This is the upright backbone of a hand-guided door gripper, 12 a year, for a humid hall. Heights count from its tilt pivot, a 30 mm boss that passes through it toward the door. A cylinder acts on its arm side 125 mm below, and a stop with up to 6 kN 39 mm above, on a welded 8 mm strike plate 52 mm wide; its top, at 185 mm, carries a vacuum unit. Handles are bolted to both sides by four M6 screws, 28 × 60 mm apart, centred 96 mm above and 260 mm below; 6 mm pads, welded on there, hold the threads. The door side takes M6 rivet nuts with 9 mm bodies, 160 mm above and 340 mm below. Two fork plates, 40 mm apart, grip its lower end from 382 mm below; they carry a 343 N door 230 mm in front of the spine's centre and take 200 N sideways at 767 mm below. A 14 mm grommet hole, 70 mm below, lets in two tubes from the arm side.

Bending comes from two directions and everything bolts or welds to flat sides, so I choose a closed box: 40 × 60 × 2 mm in 304, sawn to 665 mm. The 40 mm side fits between the fork plates. The 60 mm side points toward the door and gives the pivot boss a long seat.

The door's overhang makes 343 × 230 = 79 N m, or 28 MPa at the pivot, where the boss's hole takes 30 mm out of both 40 mm walls and leaves about 2,800 mm³ in that direction. The sideways knock is worse. With the stop loaded, 6,000 × 39 = 234 N m bends the spine at the pivot, where the boss's hole leaves about 4,500 mm³: 52 MPa. Together they make at most 80 MPa, and 304 yields at about 210. The 2 mm wall is ample, as the strike plate leads the stop's force into the front and back walls.

The foot ends 480 mm below the pivot, so the forks overlap it by 98 mm for their welds. The handle holes are 6.6 mm and only clear the screws' tips; a 2 mm wall is too thin for a good M6 thread. All holes are drilled wall by wall in a jig.

CAD program (build123d, mm):

```python
"""Spine."""

from build123d import *

clearance = {3: 3.4, 4: 4.5, 5: 5.5, 6: 6.6, 8: 9, 10: 11}
grommet_hole_d = 14
boss_d = 30
spine_w, spine_d, spine_wall, spine_r = 40, 60, 2, 4
spine_top, spine_foot = 185, -480
buffer_zs, rivet_nut_d = (160, -340), 9
spine_hose_y, spine_hose_z = 14, -70  # in the wall toward the arm
handle_top = 88
handle_bottom = -268
clamp_rise = 8
clamp_holes = [(y, z) for z in (-30, 30) for y in (-14, 14)]
clamp_zs = (handle_top + clamp_rise, handle_bottom + clamp_rise)

with BuildPart() as spine:
    with BuildSketch(Plane.XY.offset(spine_foot)):
        RectangleRounded(spine_w, spine_d, spine_r)
        RectangleRounded(spine_w - 2 * spine_wall, spine_d - 2 * spine_wall, spine_r - spine_wall, mode=Mode.SUBTRACT)
    extrude(amount=spine_top - spine_foot)
    with Locations(Plane.XZ):
        Hole(boss_d / 2)
    with Locations(Plane.YZ), Locations(*[(y, z + v) for z in clamp_zs for y, v in clamp_holes]):
        Hole(clearance[6] / 2)  # room for the screws' tips
    with BuildSketch(Plane.XZ), Locations(*[(0, z) for z in buffer_zs]):
        Circle(rivet_nut_d / 2)
    extrude(amount=-spine_d, mode=Mode.SUBTRACT)
    with BuildSketch(Plane.YZ), Locations((spine_hose_y, spine_hose_z)):
        Circle(grommet_hole_d / 2)
    extrude(amount=-spine_w, mode=Mode.SUBTRACT)

result = spine.part
```
